- Closes the swinging gear arm of a robot vacuum's right wheel and forms its outer pivot.
- Datum: the pivot axis at the motor's face. Places are (rearward, up); depths are outboard, in mm.
- The other half ends at 7.7, with a 1 mm lip set in 1.05 mm from the outline. Three thread-forming screws 2.6 x 8 hold the lid to it at (19, −13.5), (36.5, 13.2) and (10, 12.5); round each the lip is cut away, 9 mm across.
- Gears run up to 11.2, but the motor's pinion and shaft, on the axis, up to 11.6. 2 mm gear pins at (9.1, −4.2), (21.2, 2.8), (36.5, −4.2), and a spring pin at (4, 27) reach 12.7.
- The wheel's gear has a 5 mm stub at (52, 0), up to 12.4.
- A fixed cover lies from 14.9 to 16.7. It has an 8.25 mm hole on the axis and, 27.9 mm out, a 6.4 mm slot that limits the swing.
- Loads: 75 N on the stub; 22 N on the hanging wheel, spring included; 110 N on the arm's top above (52, 0), from a stop 12 mm wide that begins at 11.2.
- Grease inside. 100,000 a year.

Pins, stub and pivot all turn or rub in this lid, so I choose acetal, which needs no bushes here and bears the grease. The roof is 1.8 mm thick and ends at 14 mm, which leaves 0.9 mm to the cover.

On the axis an 8 mm trunnion enters the cover's hole, with a 12 mm shoulder that stops 0.2 mm short of the cover. A 6 mm peg at (27, 7) runs in the slot. A pull of 22 N at 52 mm is 41 N at the peg. On a lever of 1.8 mm that makes 74 N·mm, or 4 MPa at its root. The stub's 75 N makes 15 MPa on 5 x 1 mm. The stop's 110 N meets the roof edge-on, with 3 MPa on 12 x 2.8 mm.

The pin seats go down to 13.1 mm, which gives the pins 0.4 mm of end room. A rebate 1.2 mm deep takes the other half's lip and keeps the grease in.

The model, in CadQuery:

```python
"""Right gearcase lid. Origin on the pivot axis at the motor's face, x rearward, y up.

It is drawn with z outboard and mirrored at the end, so in the finished part outboard is toward -z.
"""

from math import acos, asin, atan2, cos, degrees, dist, radians, sin, tan
import cadquery as cq


def polar(r, angle, at=(0, 0)):
    return at[0] + r * cos(radians(angle)), at[1] + r * sin(radians(angle))


def heading(a, b):
    return degrees(atan2(b[1] - a[1], b[0] - a[0]))


def centres(mesh):
    module, pinion, wheel = mesh
    return module * (pinion + wheel) / 2


def tip_radius(mesh):
    module, _, wheel = mesh
    return module * (wheel / 2 + 1 - SHIFT)


THIN = 2.0
DRAFT, FINE = 1.0, 0.6  # degrees on walls; on ribs, bosses and deep pockets
CLEAR = {2.2: 2.5, 2.6: 2.9, 2.9: 3.2}
CASE_COVE = 0.8
SHIFT = 0.4
CASE_SPLIT, CASE_TOP = 7.7, 14
HIGH = (7.9, 11.2)  # the outboard plane that gears run in
GEAR_PIN, PIN_Z, PIN_PLAY = (2, 11.8), 0.9, 0.4  # needle rollers, which are up to 0.27 shorter and never longer
GEAR_ROOM = 0.5
PINION_TEETH = 10
PINION_MODULE = 0.5
STUB_D = 5
ARM = 52
AXLE = (ARM, 0)
WHEEL_TRAIN = [(PINION_MODULE, PINION_TEETH, 30), (0.5, 14, 42), (0.7, 13, 35), (0.7, 13, 33)]  # module, pinion, wheel: 61.5 to 1
FIRST = polar(centres(WHEEL_TRAIN[0]), -25)
SECOND = polar(centres(WHEEL_TRAIN[1]), 30, FIRST)
SPAN, THIRD_A, THIRD_B = dist(SECOND, AXLE), centres(WHEEL_TRAIN[2]), centres(WHEEL_TRAIN[3])
THIRD = polar(THIRD_A, heading(SECOND, AXLE) - degrees(acos((THIRD_A**2 + SPAN**2 - THIRD_B**2) / (2 * THIRD_A * SPAN))), SECOND)
ARM_SCREWS = [(19, -13.5), (36.5, 13.2), (10, 12.5)]
SLEEVE_R = 14.2
HORN = (4, 27)
STOP_PEG, STOP_PEG_D = (27, 7), 6
HOUSING_Z = (-22, 16.7)


def hull(circles, z, grow=0):
    """The belt line, at height z, round circles (x, y, r) that are listed anticlockwise."""
    ring = [((x, y), r + grow) for x, y, r in circles]
    ways = [heading(a, b) - 90 + degrees(asin((ra - rb) / dist(a, b))) for (a, ra), (b, rb) in zip(ring, ring[1:] + ring[:1])]
    belt = cq.Workplane("XY", origin=(0, 0, z)).moveTo(*polar(ring[0][1], ways[-1], ring[0][0]))
    for k, (at, r) in enumerate(ring):
        come, go, (to, reach) = ways[k - 1], ways[k], ring[(k + 1) % len(ring)]
        belt = belt.threePointArc(polar(r, come + (go - come) % 360 / 2, at), polar(r, go, at))
        belt = belt.lineTo(*polar(reach, go, to))
    return belt.close()


def posts(places, d, z0, z1, draft=FINE):
    """Round bosses, d across at z0 and narrowing toward z1."""
    length = abs(z1 - z0)
    base, way = cq.Vector(0, 0, z0), cq.Vector(0, 0, 1 if z1 > z0 else -1)
    if draft:
        post = cq.Solid.makeCone(d / 2, d / 2 - length * tan(radians(draft)), length, base, way)
    else:
        post = cq.Solid.makeCylinder(d / 2, length, base, way)
    return cq.Workplane("XY").pushPoints(places).eachpoint(lambda loc: post.moved(loc))


ORIGIN = [(0, 0)]


def case_circle(at, mesh):
    return (*at, tip_radius(mesh) + GEAR_ROOM + THIN)


ARM_CIRCLES = [(0, 0, SLEEVE_R + 0.15), (*ARM_SCREWS[0], 4.6), case_circle(THIRD, WHEEL_TRAIN[2]), case_circle(AXLE, WHEEL_TRAIN[3]), (*ARM_SCREWS[1], 4.6), (*ARM_SCREWS[2], 4.6)]
HORN_CIRCLES = [(0, 8, 5), (8, 10, 5), (*HORN, 3.6)]

WALL = CASE_TOP - 1.8
SEAT_FACE, SEAT_END = HIGH[1] + 0.15, PIN_Z + GEAR_PIN[1] + PIN_PLAY
PINS, PIN_HOLE_D = [FIRST, SECOND, THIRD, HORN], GEAR_PIN[0] + 0.05
STUB_HOLE_D = STUB_D + 0.1

hollow = (
    hull(ARM_CIRCLES, CASE_SPLIT, -THIN)
    .extrude(WALL - CASE_SPLIT, taper=DRAFT)
    .faces(">Z")
    .edges()
    .fillet(CASE_COVE)
)
rebate = hull(ARM_CIRCLES, CASE_SPLIT, -0.92).extrude(1.2)

lid = (
    hull(ARM_CIRCLES, CASE_SPLIT)
    .extrude(CASE_TOP - CASE_SPLIT, taper=DRAFT)
    .cut(hollow)
    .cut(rebate)
    .union(hull(HORN_CIRCLES, WALL).extrude(CASE_TOP - WALL))
    .union(posts(ARM_SCREWS, 8.4, CASE_TOP - 1, CASE_SPLIT))
    .union(posts(ORIGIN, 12, CASE_TOP, HOUSING_Z[1] - THIN, 0))
    .union(posts(ORIGIN, 8, CASE_TOP, HOUSING_Z[1], 0))
    .cut(posts(ORIGIN, 4.6, WALL, HOUSING_Z[1] - 1.2, DRAFT))
    .union(posts([STOP_PEG], STOP_PEG_D, CASE_TOP, HOUSING_Z[1], 0))
    .cut(posts([STOP_PEG], STOP_PEG_D - 3.4, WALL, HOUSING_Z[1] - 1.4, DRAFT))
    .union(posts(PINS, PIN_HOLE_D + 2.6, WALL, SEAT_FACE, 5))
    .cut(posts(PINS, PIN_HOLE_D, SEAT_FACE, SEAT_END, 0))
    .union(posts([AXLE], STUB_HOLE_D + 2.6, WALL, SEAT_FACE, 5))
    .cut(posts([AXLE], STUB_HOLE_D, SEAT_FACE, SEAT_END, 0))
    .cut(posts(ARM_SCREWS, 5.5, CASE_TOP, CASE_SPLIT + 1.8, FINE))
    .cut(posts(ARM_SCREWS, CLEAR[2.6], CASE_SPLIT, CASE_TOP, 0))
)

result = lid.mirror("XY")
```
